Two upright plates form the fork under a robot's trunk, and their inner faces must stay 136 mm apart and parallel while a drive puts 103 N m into one of them. Spacers join them at two points away from the base. At each end, an M5 screw comes through a 5.5 mm hole in the plate and clamps with about 7 kN. The smaller landing on the plates is 14 mm across. Two spacers are needed a year, for a dry room.

The length is what matters here, so I start from bright round bar and only face and tap the ends. The bar's drawn surface needs no further work. 6061-T6 taps well and is strong enough.

The diameter is 12 mm, which stays inside the 14 mm landing with 1 mm to spare all round. Each end has an M5 thread 11 mm deep, and the outer edges have a 0.5 mm chamfer so that no burr there holds the plate off. The tap can raise a burr at a sharp thread mouth too, so both mouths are countersunk to 5.5 mm. That is as wide as the plate's hole, so it takes nothing from the landing.

Under the clamp load, the end face between the chamfer and the plate's 5.5 mm hole has π/4 × (11² − 5.5²) = 71 mm². 7 kN gives 98 MPa there, far below the alloy's yield of about 275. Faced square to 136 mm, the two spacers set the gap without any fitting.

The part in build123d (millimetres):

```python
"""Yoke tie."""

import math
from collections import namedtuple
from build123d import *

TRUNK_Z = 214
PITCH = {1.6: 0.35, 2: 0.4, 2.5: 0.45, 3: 0.5, 4: 0.7, 5: 0.8, 8: 1.25}
TAP_DRILL = {1.6: 1.25, 2: 1.6, 2.5: 2.05, 3: 2.5, 4: 3.3, 5: 4.2, 8: 6.8}
Trunnion = namedtuple("Trunnion", "bearing plate gap socket m disc pin")  # pin: from the axis to the pin that clocks it
TRUNNIONS = {"Heavy": Trunnion("6002", 11, 1, 3, 5, 42, 5), "Large": Trunnion("6802", 8, 1, 3, 4, 42, 5),
             "Medium": Trunnion("6800", 8, 4, 3, 3, 30, 3.35), "Small": Trunnion("684", 5, 1, 2, 2, 14, 0)}
Drive = namedtuple("Drive", "kind gear ratio watts pitch teeth axis face way centre motor peak idlers bridged key probe turn plug", defaults=(None, False, 180, None, 0, None))
TRUNK_PITCH = Drive("Trunk pitch", 20, 160, 150, 3, (60, 20), "y", -76, 1, (0, TRUNK_Z), (-115, -43), 103)
Support = namedtuple("Support", "size axis face way centre sensor")
TRUNK_PITCH_END = Support("Large", "y", 68, 1, (0, TRUNK_Z), -90)
TIE_D = 12
THREAD_MOUTH = 5.5  # countersunk as wide as the plate's hole, so that no burr from the tap holds the plate off
AXES = {"x": Vector(1, 0, 0), "y": Vector(0, 1, 0), "z": Vector(0, 0, 1)}
BOTTOM = (Align.CENTER, Align.CENTER, Align.MIN)
HERE = [(0, 0)]


def sin(degrees):
    return math.sin(math.radians(degrees))


def cos(degrees):
    return math.cos(math.radians(degrees))


def spot(axis, w, u=0, v=0):
    """The point at w along the axis; u and v are the other two coordinates, in their order."""
    return Vector(*{"x": (w, u, v), "y": (u, w, v), "z": (u, v, w)}[axis])


def aim(axis, w, way, at=(0, 0), turn=0):
    """A place whose z points that way along the axis."""
    return Plane(spot(axis, w, *at), spot(axis, 0, cos(turn), sin(turn)), AXES[axis] * way).location


def turned(profile):
    """The solid of a half section (radius, z) about z."""
    return Solid.revolve(Face(Wire.make_polygon([(r, 0, z) for r, z in profile])), 360, Axis.Z)


def holes(axis, w, way, points, profile):
    """Holes of a half section (radius, depth), entered at w and running that way."""
    tool = turned([(0, 0), *profile] + ([(0, profile[-1][1])] if profile[-1][0] else []))
    add([aim(axis, w, way, p) * tool for p in points], mode=Mode.SUBTRACT)


def drilled(axis, w, way, points, d, depth):
    holes(axis, w, way, points, [(d / 2, 0), (d / 2, depth)])


def thread_depth(m):
    return 2 * m + 1


def blind_thread(m):
    depth, core = thread_depth(m), TAP_DRILL[m] / 2
    floor = depth + 3 * PITCH[m]
    return [(m / 2, 0), (m / 2, depth), (core, depth), (core, floor), (0, floor + 0.6 * core)]


def tapped(axis, w, way, points, m, through=0):
    """Tapped holes: through a wall of that thickness, or blind with the drill's run-out."""
    if through:
        return drilled(axis, w, way, points, m, through)
    holes(axis, w, way, points, blind_thread(m))


def inside_of(s):
    return s.face - s.way * TRUNNIONS[s.size].plate


YOKE_SIDES = (TRUNK_PITCH.face, inside_of(TRUNK_PITCH_END))
d = TIE_D
length = YOKE_SIDES[1] - YOKE_SIDES[0]

with BuildPart() as post:
    Cylinder(d / 2, length, align=BOTTOM)
    chamfer(post.edges().filter_by(GeomType.CIRCLE), 0.5)
    tapped("z", 0, 1, HERE, 5)
    tapped("z", length, -1, HERE, 5)
    holes("z", 0, 1, HERE, [(THREAD_MOUTH / 2, 0), (0, THREAD_MOUTH / 2)])  # 90 degrees
    holes("z", length, -1, HERE, [(THREAD_MOUTH / 2, 0), (0, THREAD_MOUTH / 2)])

result = post.part
```
